Two of these end the outward stroke of a twin-piston air cylinder, one on each rod, sharing the blow. Datum: the piston's front face.

What it has to suit:
- Rod: 5.96 mm diameter. The bumper travels with the piston and must stay on the rod during assembly.
- Piston face: flat, 9.7 mm across.
- Facing end piece: flat from 6.3 to 10.5 mm diameter, 34 mm ahead when retracted. The stroke must end at 30 mm.
- Bore: 10 mm in travel, widening to 11 mm where the bumper strikes. A 2.5 mm air hole opens beside it there, and air must get in behind it for the return.
- Each stop: 0.04 J per bumper, with 63 N of air force still pushing. The end piece bears 330 N.
- Temperature 0 to 60 °C; 10,000 a year.

The faces are 34 mm apart and the stroke is 30 mm, so the ring is 4 mm thick. What remains is to make it stiff enough.

Soft rubber of about 5 MPa modulus would lose some 3 of those 4 mm. Polyurethane of 95 Shore A, taken at 45 MPa, makes the ring a spring of about 460 N/mm. It gives 0.57 mm, or 14%, at 270 N, which is inside the end piece's 330 N. The modulus is an estimate, so this needs a test.

I keep the ring solid and 9.4 mm across, so that it strikes with nearly its whole face. It passes down the 10 mm bore, and squeezed it swells to about 10 mm, where 11 mm is free.

The 5.7 mm bore stretches on to the rod and holds by itself. Two half-round vents of 0.35 mm radius cross the striking face and let air in. It is injection-moulded.

The part in CadQuery (millimetres):

```python
"""Front bumper. A solid ring that strikes with its whole face; half-round vents let the air in behind it."""

import cadquery as cq

BUMPER_BORE = 5.7
FRONT_BUMPER_D, FRONT_BUMPER_T, FRONT_VENTS, FRONT_VENT_R = 9.4, 4, 2, 0.35  # the rated blow squeezes it by 14%, at 7 MPa

bumper = cq.Workplane("XY").circle(FRONT_BUMPER_D / 2).circle(BUMPER_BORE / 2).extrude(FRONT_BUMPER_T)

vent = cq.Workplane("YZ", origin=(-FRONT_BUMPER_D / 4, 0, 0)).circle(FRONT_VENT_R).extrude(FRONT_BUMPER_D / 2).val()
vents = (
    cq.Workplane("XY", origin=(0, 0, FRONT_BUMPER_T))
    .polarArray(FRONT_BUMPER_D / 2, 90, 360, FRONT_VENTS)
    .eachpoint(lambda loc: vent.moved(loc))
)

result = bumper.cut(vents)
```
